This insert carries the flapper of a pool cleaner's valve and steers the water to keep it rocking. Datum: the foot's centre on the floor; y forwards, z up.

- Flapper: axis at y = 60, z = 111; a wedge, 18° each side of its middle, with a nose of 4 mm radius; 46 mm wide, 74 mm long, trunnions 4 mm across and 3.4 long. It swings 8° each side of a line at 50° to the floor.
- Chamber: a V, 28° each side of that line and 4.15 mm from the axis. Side walls are 52.6 apart at y = -41 and open forwards by 0.55° a side. The crowned back wall, inside radius 89.2, leans forwards at 71° from y = -38, z = 30.
- Two windows in the back wall, from 21.5 mm off the middle outwards, 4.8 high, lower edges at z = 74.
- At 108 l/min the flow must turn the flapper against 1.0 N m.
- A 16 mm ball must pass.
- In and out by hand, through a hatch 55 × 85 mm below. 50,000 a year.

The flow itself must supply more than 1.0 N m, so the water needs a narrow place beside the flapper's free end. An arch of 77 mm radius closes the V below the flapper, with a window 25 mm wide and 68 long in it. The flapper's base leaves 17 mm of that length open. At 108 l/min the water runs there at 4.2 m/s, and about 10 kPa on the flapper's face gives 1.25 N m. A window 35 mm wide would halve the pressure, and the flapper would stick.

Two cheeks fill the V and stand on the back wall with their heels, so the insert cannot tip. They clear the side walls by 0.35 mm. The flapper snaps into cradles of 4.6 mm bore at their tips.

Polypropylene lets the hooks flex. Each is 3.8 mm thick behind a 2.6 mm slit, and its 2.2 mm barb has a 50° ramp, so a firm pull frees it; I expect about 20 N. It is moulded, with slides for the cheeks' outsides.

The model, in FreeCAD:

```python
"""Baffle. The origin is the middle of the flapper's axis; z runs up the valve's two tubes, at 50° to the floor, and -y is their upper side."""

import math
import FreeCAD as App
import Part
from FreeCAD import Vector

FIT_DRAFT = 0.55
WALL = 2.8  # of the chamber's back wall
LEAN = 50  # tubes to floor
APEX_Y, APEX_Z = 60, 111
FLANGE_Z = 27
FLANGE_T = 3.2
CHAMBER_W = 52.6
SILL_Z = 30.6
BACK_Y, BACK_LEAN, BACK_R = -41, 71, 92  # the crowned wall that closes the V
WINDOW_Z = 74
FLAPPER_R = 4
FLAPPER_W = 46
TRUNNION_D = 4
TRUNNION_PLAY = 0.3
CRADLE_MOUTH = 3.8
ARCH_R, ARCH_T, ARCH_SPAN, ARCH_END = 77, 2.5, 79, -68.2
THROAT_W, THROAT_L = 25, 68  # the flapper's base leaves 17 of the throat's length open
SAND_GAP, CHEEK_GAP, CHEEK_ANGLE = 0.6, 0.35, 27.5  # beside the flapper; from the chamber's walls
HEEL_AT, HEEL_TO = 12, (56, 34)  # up the back wall, and ahead of it
HOOK_ROOT, HOOK_T, HOOK_SLIT, HOOK_BARB, HOOK_H, HOOK_RAMP = 27, 3.8, 2.6, 2.2, 4.2, 50
TUBES = App.Placement(Vector(0, APEX_Y, APEX_Z), App.Rotation(Vector(1, 0, 0), LEAN - 90))


def sin(angle):
    return math.sin(math.radians(angle))


def cos(angle):
    return math.cos(math.radians(angle))


def tan(angle):
    return math.tan(math.radians(angle))


FIT_SLOPE = tan(FIT_DRAFT)


def both_sides(half):
    """The corners of a symmetric outline from those of its right half."""
    return [*half, *[(-x, y) for x, y in reversed(half) if x]]


def prism(points, direction):
    return Part.Face(Part.makePolygon([*points, points[0]])).extrude(direction)


def cylinder(radius, half_width):
    """A cylinder on the flapper's axis."""
    return Part.makeCylinder(radius, 2 * half_width, Vector(-half_width, 0, 0), Vector(1, 0, 0))


def wedge(nose_r, half_angle, length, half_width):
    """A V with a round nose at the origin, opening toward -z."""
    y, z = nose_r * cos(half_angle), nose_r * sin(half_angle)
    far_y, far_z = y + length * sin(half_angle), z - length * cos(half_angle)
    left, right = Vector(-half_width, -y, z), Vector(-half_width, y, z)
    sides = Part.makePolygon([right, Vector(-half_width, far_y, far_z), Vector(-half_width, -far_y, far_z), left])
    nose = Part.Arc(left, Vector(-half_width, 0, nose_r), right).toShape()
    return Part.Face(Part.Wire(sides.Edges + [nose])).extrude(Vector(2 * half_width, 0, 0))


BACK = App.Placement(Vector(0, BACK_Y, FLANGE_Z + FLANGE_T), App.Rotation(Vector(1, 0, 0), BACK_LEAN - 90))


def between_walls(less):
    """The room between the side walls, above the sill"""
    corners = both_sides([(CHAMBER_W / 2 - less + (y - BACK_Y) * FIT_SLOPE, y) for y in (BACK_Y, BACK_Y + 2 * BACK_R)])
    return prism([Vector(x, y, SILL_Z) for x, y in corners], Vector(0, 0, APEX_Z))


def arch_fan(half_width):
    """The V as far as the arch's outside, with a flat land at each end of the arch."""
    fan = wedge(FLAPPER_R, CHEEK_ANGLE, 2 * ARCH_R, half_width)
    fan = fan.common(cylinder(ARCH_R + ARCH_T, half_width))
    return fan.common(Part.makeBox(2 * half_width, ARCH_SPAN, 3 * ARCH_R, Vector(-half_width, -ARCH_SPAN / 2, -1.5 * ARCH_R)))


def by_back_wall(ahead, up):
    """A point ahead of the back wall's crown and up along it, in the tubes' side view."""
    at = TUBES.inverse().multVec(BACK.multVec(Vector(0, ahead, up)))
    return at.y, at.z


def cheeks(half_width):
    """A cheek fills the V and stands on the back wall with its heel; its tip is the flapper's cradle, and its hook lets go at a pull of some 20 N."""
    corner = BACK_R - math.sqrt((BACK_R - WALL) ** 2 - (CHAMBER_W / 2) ** 2)
    back = corner + CHEEK_GAP
    sill = (WINDOW_Z - FLANGE_Z - FLANGE_T + corner * cos(BACK_LEAN)) / sin(BACK_LEAN)
    catch, tip, front = sill - CHEEK_GAP / tan(HOOK_RAMP) - 0.1, back - HOOK_BARB, back + HOOK_T + HOOK_SLIT
    ramp_top = catch + HOOK_BARB / tan(HOOK_RAMP)
    leg = [(back, HEEL_AT), (front, HEEL_AT), HEEL_TO, (front, catch + 2 * HOOK_H), (front, HOOK_ROOT + 1), (back + HOOK_T + HOOK_SLIT / 2, HOOK_ROOT), (back + HOOK_T, HOOK_ROOT + 1),
           (back + HOOK_T - 0.4, catch + HOOK_H), (back, catch + HOOK_H), (tip, ramp_top + 0.8), (tip, ramp_top), (back, catch)]
    mouth = both_sides([(CRADLE_MOUTH / 2, 0), (CRADLE_MOUTH / 2, 2), (CRADLE_MOUTH / 2 + 0.3, 2.6), (FLAPPER_R, 2.6), (FLAPPER_R, 2 * FLAPPER_R)])
    across = Vector(2 * half_width, 0, 0)
    body = arch_fan(half_width).fuse(prism([Vector(-half_width, *by_back_wall(*at)) for at in leg], across)).removeSplitter()
    body = body.cut(cylinder(TRUNNION_D / 2 + TRUNNION_PLAY, half_width))
    body = body.cut(prism([Vector(-half_width, y, z) for y, z in mouth], across))
    return body.cut(between_cheeks())


def between_cheeks():
    """The room for the flapper, and that under the arch; each widens away from the arch."""
    half = FLAPPER_W / 2 + SAND_GAP
    corners = both_sides([(half + abs(z - ARCH_END) * FIT_SLOPE, z) for z in (-2 * ARCH_R, ARCH_END, ARCH_R)])
    return prism([Vector(x, -ARCH_R, z) for x, z in corners], Vector(0, 2 * ARCH_R, 0))


def rounded_rectangle(width, length, radius, z):
    x, y = width / 2 - radius, length / 2 - radius
    arcs = [Part.makeCircle(radius, Vector(cx, cy, z), Vector(0, 0, 1), start, start + 90)
            for cx, cy, start in ((x, y, 0), (-x, y, 90), (-x, -y, 180), (x, -y, 270))]
    lines = [Part.makeLine(a.Vertexes[-1].Point, b.Vertexes[0].Point) for a, b in zip(arcs, arcs[1:] + arcs[:1])]
    return Part.Wire([edge for pair in zip(arcs, lines) for edge in pair])


def throat():
    bottom, height = -ARCH_R - 2 * ARCH_T, ARCH_R / 4
    grow = height * tan(1)
    return Part.makeLoft([
        rounded_rectangle(THROAT_W, THROAT_L, 3, bottom),
        rounded_rectangle(THROAT_W + 2 * grow, THROAT_L + 2 * grow, 3 + grow, bottom + height),
    ], True, True)


def make_baffle():
    """Two cheeks that carry the flapper, and an arch whose narrow throat makes the suction that lifts it off its seat"""
    baffle = cheeks(CHAMBER_W / 2 + 2)
    baffle = baffle.common(between_walls(CHEEK_GAP).transformed(TUBES.inverse().toMatrix()))
    arch_half = FLAPPER_W / 2 + 2 * SAND_GAP
    arch = arch_fan(arch_half).cut(cylinder(ARCH_R, arch_half))
    baffle = baffle.fuse(arch).removeSplitter()
    return baffle.cut(throat()).removeSplitter()


result = make_baffle()
Part.show(result)
```
